Two of these blocks fix each arm of a spraying drone in its frame. Across the arm, measure from the tube's axis; along it, from the block's line of screws.

- The arm is a 40 mm aluminium tube that passes right through and is bonded in.
- The frame's two plates, each 2 mm thick, lie 23 mm above and below the axis. M5 x 10 screws come through both, 21 mm to either side.
- On the outer block a plastic fairing, 46 mm square outside and 43.3 mm square inside, starts 7 mm outboard of the screws and must be located and bonded. The same block serves inboard, where it has no fairing.
- The worst load is 1.44 kN along the screws, from the rotor's thrust.
- Wet air, vibration.
- We need 3,200 a year.

A tube can't be screwed to flat plates directly, so the block turns its round into two flats 46 mm apart. It is milled from 6061-T6, with every face reached from an end or a flat.

The body is 52 mm wide and 14 mm long. The width leaves 2.5 mm of metal outside each M5 thread. Threads are 9.5 mm deep for the 8 mm of screw that passes the plate, and blind, so they stay clear of the bore.

The bore is 40.1 mm, which leaves 0.05 mm all round for glue. A 5 mm spigot, 43.0 mm square, goes into the fairing with 0.15 mm a side for its bond, and lengthens the tube's seat to 19 mm. At 1.44 kN the tube bears on it with 1,440 / (40 x 19) = 1.9 MPa. A 0.3 mm chamfer on the spigot's end helps it in.

The model, in build123d:

```python
"""Root block. Two are bonded on each tube, in a jig that clocks them; the outer one's spigot takes the fairing.

The origin is on the tube's axis at the spigot's foot, 7 mm outboard of the screws; z points outboard and y up."""

import math
from collections import namedtuple
from build123d import *

def tan(degrees): return math.tan(math.radians(degrees))


Drill = namedtuple("Drill", "at way d depth tapped through sink", defaults=(False, True, 0))
Y = Vector(0, 1, 0)
Z = Vector(0, 0, 1)
BOTH = (-1, 1)
PITCH = {3: 0.5, 4: 0.7, 5: 0.8, 6: 1.0}
RUN_ON = 3  # pitches of core hole under a blind thread
ROOT, ROOT_R, TUBE_D = 46, 5, 40
BLOCK_W = 52
BLOCK_L = 14
BLOCK_SPIGOT = 5
BLOCK_SCREW_Y = 21
BLOCK_THREAD = 9.5
BOND = 0.1  # on a diameter, for the glue
FAIRING_WALL = 1.35


def post(at, way, d, length, mode=Mode.ADD):
    add(Solid.make_cylinder(d / 2, length, Plane(Vector(at), z_dir=Vector(way))), mode=mode)


def drilled(holes):
    """Cuts holes from the part being built; a blind one ends in the drill's point."""
    tools = []
    for hole in holes:
        at, way = Vector(hole.at), Vector(hole.way)
        tools.append(Solid.make_cylinder(hole.d / 2, hole.depth + 1, Plane(at - way, z_dir=way)))
        if hole.sink:
            tools.append(Solid.make_cone(hole.sink / 2, hole.d / 2, (hole.sink - hole.d) / 2, Plane(at, z_dir=way)))
        if not hole.through:
            r, depth = (hole.d - PITCH[hole.d]) / 2, hole.depth + RUN_ON * PITCH[hole.d]
            tools += [Solid.make_cylinder(r, depth, Plane(at, z_dir=way)), Solid.make_cone(r, 0, r / tan(70), Plane(at + way * depth, z_dir=way))]
    add(tools, mode=Mode.SUBTRACT)


BLOCK_FIT = ROOT - 2 * FAIRING_WALL - 3 * BOND
BLOCK_TAPS = [Drill((x * BLOCK_SCREW_Y, y * ROOT / 2, -BLOCK_L / 2), Y * -y, 5, BLOCK_THREAD, True, False) for x in BOTH for y in BOTH]

with BuildPart() as block:
    with BuildSketch():
        RectangleRounded(BLOCK_W, ROOT, 1)
    extrude(amount=-BLOCK_L)
    with BuildSketch():
        RectangleRounded(BLOCK_FIT, BLOCK_FIT, ROOT_R)
    extrude(amount=BLOCK_SPIGOT)
    post(-Z * BLOCK_L, Z, TUBE_D + BOND, BLOCK_L + BLOCK_SPIGOT, Mode.SUBTRACT)
    chamfer(block.edges().group_by(Axis.Z)[-1], 0.3)
    drilled(BLOCK_TAPS)

result = block.part
```
